At the rear of a small quadcopter two identical tracking cameras look out, one straight down and one straight back. One part carries both; we need 500 a year.

Measure from the midpoint between its two frame screws, on the frame's top face: x left, y back, z up.

- Frame: two prongs, 3 mm thick, ending at y 6, where they span x 19.3 to 24.5 on each side; their outer edges slope out to x 25.2 at y 0. The gap between them is open from y −9. Each has 2.2 mm holes at x ±21.8, y 0 and −4. Screws come from below and reach z 6.5.
- Camera: barrel 14 mm across and 9 long, with a 14 x 14 x 1 mm board behind it and a lens head 17.5 mm across in front. The lens screws into the barrel from the front, M12 x 0.5, and can go in last.
- Each camera must be set square and focused, then locked.
- The ground lies at z −33; propellers keep outside x ±31.
- Cameras weigh 4 g each; vibration reaches 250 Hz.

The downward camera can look through the gap between the prongs, so its clamp ring drops 3 mm into that gap at x 8, and the rib round it ends 0.3 mm short of the prong. Its board lies sunk in the bracket's top.

The rearward camera stands beside it at x −12.4. Its axis is 10.4 mm up, so the 17.5 mm lens head stays 10.4 − 8.75 = 1.65 mm above the level of the frame's top. A sloping web ties its ring, with a 2 mm wall, to the 3 mm base.

Both rings are slit by 1 mm and closed by a small screw through a lug. Until it is tightened the barrel can turn; the board is kept near square by an edge with 0.25 mm of play. The rib in the gap stiffens the base, and a peg beside each frame screw locates it.

PA12 is powder-printed on its back, so the layers run round the rear ring; both bores are reamed to size.

The part in build123d (millimetres):

```python
"""Tail bracket."""

from build123d import *

PLATE_T = 3
PRONG_X = 24.5
PRONG_HOLE = (21.8, 54)
LEAD_IN = 0.3
PEG_D = 2
PRONG_PEG_Y = 50
PILOT = {2: 1.6, 1.7: 1.35, 1.4: 1.1}  # for thread-forming screws in nylon, which go in 2 d and their point
PINCH_SCREW_L = 8
THIN_T = 1
HOLDER_D = 14
HOLDER_L = 9
BORE_PLAY, SEAT_PLAY, KEY_PLAY = 0.05, 0.4, 0.25  # round a barrel in its clamp and behind it, and at the edge of its board
SLIT = 1
PINCH_GRIP = 2.5
TAIL_T, TAIL_BOSS, DOWN_X, DOWN_Z = 3, 6.7, 8, -7.2
DOWN_SEAT = DOWN_Z + HOLDER_L
REAR_AT, REAR_YS, RING_D = (-12.4, 10.4), (-1.3, 5.3), 18
DOWN_PINCH, REAR_PINCH = (-9.7, 1.9), (2, 19.1)
ON_FLOOR = (Align.CENTER, Align.CENTER, Align.MIN)
HANGING = (Align.CENTER, Align.CENTER, Align.MAX)


def both_sides(half):
    """Corners on the +x side, followed by their mirror images."""
    return half + [(-c[0], *c[1:]) for c in reversed(half)]


def outline(corners):
    """A flat face through corners (x, y) or (x, y, radius)."""
    points = [c[:2] for c in corners]
    if sum(a[0] * b[1] - a[1] * b[0] for a, b in zip(points, points[1:] + points[:1])) < 0:
        points.reverse()
    with BuildSketch() as face:
        Polygon(*points, align=None)
        for x, y, radius in (c for c in corners if len(c) == 3):
            fillet(face.vertices().sort_by_distance((x, y, 0))[0], radius)
    return face.sketch


def across(y):
    """The plane at y, drawn in x and z; its normal points to the nose."""
    return Plane.XZ.offset(-y)


def make_peg():
    with BuildPart() as peg:
        Cylinder(PEG_D / 2, PLATE_T - 1, align=HANGING)
        chamfer(peg.edges().group_by(Axis.Z)[0], LEAD_IN)
    return peg.part


TAIL_PINCHES = [Plane((DOWN_X + PINCH_GRIP, *DOWN_PINCH), z_dir=(1, 0, 0)), Plane((REAR_AT[0] + PINCH_GRIP, *REAR_PINCH), z_dir=(1, 0, 0))]


def pinch_bore(seat):
    """Room for a clamp screw that crosses a slit: its head, a clear hole up to the slit, a pilot beyond."""
    with BuildPart() as bore:
        with Locations(seat):
            Cylinder(1.55, 14, align=ON_FLOOR)
            Cylinder(0.85, PINCH_GRIP, align=HANGING)
            Cylinder(PILOT[1.4] / 2, PINCH_SCREW_L + 0.5, align=HANGING)
    return bore.part


def barrel_way(mouth, d, length):
    """Room for a camera's barrel outside its clamp, with a lead-in to the reamed bore; the mouth's normal points out of the bore."""
    wide, tight = (d + SEAT_PLAY) / 2, (d + BORE_PLAY) / 2
    with BuildPart() as way:
        with Locations(mouth):
            Cylinder(wide, length, align=ON_FLOOR)
            Cone(tight, wide, 2 * LEAD_IN, align=HANGING)
    return way.part


(rear_x, rear_z), (near, far) = REAR_AT, REAR_YS
lug_x, lug_l = PINCH_GRIP - PINCH_SCREW_L / 2 + 0.4, PINCH_SCREW_L + 1.2  # each clamp's lug holds its screw from head to tip
with BuildPart() as tail:
    extrude(outline(both_sides([(PRONG_X, -7, 1.5), (PRONG_X, far, 2)])), TAIL_T)
    fillet(tail.edges().group_by(Axis.Z)[-1], 0.7)
    with Locations((PRONG_HOLE[0], 0), (-PRONG_HOLE[0], 0)):
        Cylinder(2.1, TAIL_BOSS, align=ON_FLOOR)
    fillet(tail.edges().group_by(Axis.Z)[-1], 0.6)
    with Locations((DOWN_X, 0, -PLATE_T)):
        Cylinder(RING_D / 2 - 0.4, TAIL_T + PLATE_T, align=ON_FLOOR)
    with BuildSketch():  # a rib between the prongs runs round the camera's back
        with Locations((DOWN_X, 0)):
            add(outline(both_sides([(11, -4, 1), (11, 10, 5)])))
    extrude(amount=-PLATE_T)
    with Locations((DOWN_X + lug_x, DOWN_PINCH[0] + 0.5)):
        Box(lug_l, 4.6, 3.8, align=ON_FLOOR)
    with BuildSketch(across(near)):  # the rear camera's ring, on a sloping web
        with Locations(REAR_AT):
            Circle(RING_D / 2)
            with Locations((lug_x, 8)):
                RectangleRounded(lug_l, 4.6, 1.2)
        add(outline([(rear_x - 6.5, 1), (rear_x + 11.5, 1), (rear_x + 11.5, TAIL_T), (rear_x + 6.5, rear_z - 3), (rear_x - 6.5, rear_z - 3)]))
    extrude(amount=near - far)
    seat, sill = far - HOLDER_L, rear_z - HOLDER_D / 2 - KEY_PLAY  # the rear camera's board stops on two ledges and is keyed by a sill
    with Locations((rear_x, near, 1)):
        Box(HOLDER_D, near - seat, sill + HOLDER_D / 4 - 1, align=(Align.CENTER, Align.MAX, Align.MIN))
        Box(HOLDER_D, near - seat + THIN_T, sill - 1, align=(Align.CENTER, Align.MAX, Align.MIN))
    add(barrel_way(Plane((rear_x, near, rear_z), z_dir=(0, -1, 0)), HOLDER_D, near - seat), mode=Mode.SUBTRACT)
    with BuildSketch(across(far + 1)):
        with Locations(REAR_AT):
            Circle((HOLDER_D + BORE_PLAY) / 2)
            Rectangle(SLIT, 12, align=(Align.CENTER, Align.MIN))
    extrude(amount=far - near + 1, mode=Mode.SUBTRACT)
    with BuildSketch():
        with Locations((DOWN_X, 0)):
            Circle((HOLDER_D + BORE_PLAY) / 2)
            Rectangle(SLIT, 13, align=(Align.CENTER, Align.MAX))
    extrude(amount=5, both=True, mode=Mode.SUBTRACT)
    with Locations((DOWN_X, 0, DOWN_SEAT)):  # the camera's board lies sunk, keyed by its front and rear edges
        Box(HOLDER_D + SEAT_PLAY + 0.2, HOLDER_D + 2 * KEY_PLAY, TAIL_T, align=ON_FLOOR, mode=Mode.SUBTRACT)
    add(barrel_way(Plane((DOWN_X, 0, DOWN_SEAT - 0.1)), HOLDER_D, 0.1), mode=Mode.SUBTRACT)
    with Locations(*[(s * PRONG_HOLE[0], PRONG_PEG_Y - PRONG_HOLE[1]) for s in (1, -1)]):
        add(make_peg())
    with Locations((PRONG_HOLE[0], 0), (-PRONG_HOLE[0], 0)):
        Cylinder(PILOT[2] / 2, 8, align=ON_FLOOR, mode=Mode.SUBTRACT)
    for seat in TAIL_PINCHES:
        add(pinch_bore(seat), mode=Mode.SUBTRACT)

result = tail.part
```
